A chain breaker first clamps the chain, then pushes its pin out with a second screw running inside the first. This part is the outer, clamping screw. Distances are from its nose, which lands on the chain's plate.

- Runs in a frame tapped M14 x 1.5 over 16 mm; the nose must travel from flush with the frame to at least 21.5 mm beyond it.
- Turned with a 14 mm spanner.
- Inner screw: M10 x 1.25, stopping with its head on this part's rear end. From under that head to the punch's tip is 77 mm, of which the screw is 37.5 mm.
- The tip must reach 26 mm beyond the nose and withdraw 3 mm inside.
- Punch: 3.5 mm in diameter, with a collar 6.5 mm across and 2.5 mm thick against the inner screw's end. It needs guiding near the nose.
- Chain pin's end: 6 mm across, 1.5 mm proud; it must not be clamped.
- Load: 10 kN and up to 16 N m, from inner to outer thread.
- 20,000 a year, used wet and oily.

The length follows from the reach: 77 less 26 makes 51 mm. A 12 mm head leaves a 39 mm shank, so the nose goes 23 mm beyond the frame.

An M10 thread inside an M14 one leaves little wall. The weakest place is the 12 mm neck behind the outer thread: 10,000 N on 34.6 mm² is 290 MPa, and 16 N m adds about 90 MPa of shear. Hardened 42CrMo4 carries that easily. The part is turned from 14 mm hexagon bar, which gives the spanner flats for nothing.

The bore is 41.5 mm deep, so the punch's collar stops 1.5 mm short of its floor. Ahead of it a 3.6 mm hole guides the punch with 0.1 mm of play. I keep the 118 degree drill point as a funnel that leads the punch in. The nose has a recess 6.2 mm across and 1.6 mm deep, so it goes over the pin's end and bears on the plate.

The model, in CadQuery:

```python
"""Clamping screw."""

from math import cos, radians, tan
import cadquery as cq

MOUTH = 0.3  # chamfer at the mouths of holes
HEX = 14  # for a 14 mm spanner, ISO 272
HEX_CHAMFER, HEX_LAND, NECK_R = 30, 0.3, 0.5
CLAMP_D, CLAMP_PITCH, CLAMP_L, CLAMP_HEAD, CLAMP_LEAD = 14, 1.5, 51, 12, 1.1
THREAD_DEPTH, THREAD_ROOT = 0.9, 0.25
CLAMP_THREAD, CLAMP_NECK = 34, 12
RECESS_D, RECESS = 6.2, 1.6  # takes the riveted end of a 532 chain's pin, so that the nose clamps the plate
GUIDE_D, DRILL_POINT = 3.6, 118  # the bore's drill point leads the punch into its guide
BORE_D, BORE_DEPTH, TAP_DEPTH = 8.8, 41.5, 39.5
PUSH_D = 10
HEX_CORNERS = HEX / cos(radians(30))
HEX_DROP = ((HEX_CORNERS - HEX) / 2 + HEX_LAND) * tan(radians(HEX_CHAMFER))


def shank_outline(d, lead, thread, neck, length):
    """Corners (r, z) of a screw's lead chamfer, thread, run-out and neck."""
    return [(d / 2 - lead, 0), (d / 2, lead), (d / 2, thread), (neck / 2, thread + d - neck), (neck / 2, length)]


CLAMP_OUTLINE = shank_outline(CLAMP_D, CLAMP_LEAD, CLAMP_THREAD, CLAMP_NECK, CLAMP_L - CLAMP_HEAD)


def make_screw_blank(shank, head):
    base, face_r = shank[-1][1], HEX / 2 - HEX_LAND
    outline = (
        cq.Sketch()
        .polygon([(0, 0), *shank, (face_r, base), (HEX_CORNERS / 2, base + HEX_DROP),
                  (HEX_CORNERS / 2, base + head - HEX_DROP), (face_r, base + head), (0, base + head), (0, 0)])
        .vertices(cq.NearestToPointSelector((*shank[-1], 0)))
        .fillet(NECK_R)
    )
    around_hex = cq.Workplane("XY", origin=(0, 0, base)).circle(HEX).polygon(6, HEX_CORNERS).extrude(head)
    return cq.Workplane("XZ").placeSketch(outline).revolve(360, (0, 0, 0), (0, 1, 0)).cut(around_hex)


def make_thread_groove():
    """One turn of the groove of the clamping screw's thread, ISO 261 M14 x 1.5."""
    rise = THREAD_DEPTH + 0.1
    root_r = CLAMP_D / 2 - THREAD_DEPTH
    root, mouth = THREAD_ROOT / 2, THREAD_ROOT / 2 + rise * tan(radians(30))
    helix = cq.Wire.makeHelix(CLAMP_PITCH, CLAMP_PITCH, CLAMP_D / 2)
    return (
        cq.Workplane("XZ")
        .polyline([(root_r, -root), (root_r + rise, -mouth), (root_r + rise, mouth), (root_r, root)])
        .close()
        .sweep(helix, isFrenet=True)
    )


def point(d, to=0):
    """How far a drill's point reaches from its diameter d down to a smaller one."""
    return (d - to) / 2 / tan(radians(DRILL_POINT / 2))


floor = CLAMP_L - BORE_DEPTH
screw = make_screw_blank(CLAMP_OUTLINE, CLAMP_HEAD)
groove = make_thread_groove()
for turn in range(-1, int(CLAMP_THREAD / CLAMP_PITCH) + 3):
    screw = screw.cut(groove.translate((0, 0, turn * CLAMP_PITCH)))

bore = (  # recess, guide and bore
    cq.Workplane("XZ")
    .polyline([(0, 0), (RECESS_D / 2 + MOUTH, 0), (RECESS_D / 2, MOUTH), (RECESS_D / 2, RECESS),
               (GUIDE_D / 2, RECESS + point(RECESS_D, GUIDE_D)), (GUIDE_D / 2, floor - point(BORE_D, GUIDE_D)),
               (BORE_D / 2, floor), (BORE_D / 2, CLAMP_L - TAP_DEPTH), (PUSH_D / 2, CLAMP_L - TAP_DEPTH),
               (PUSH_D / 2, CLAMP_L - MOUTH), (PUSH_D / 2 + MOUTH, CLAMP_L), (0, CLAMP_L)])
    .close()
    .revolve(360, (0, 0, 0), (0, 1, 0))
)

result = screw.cut(bore)
```
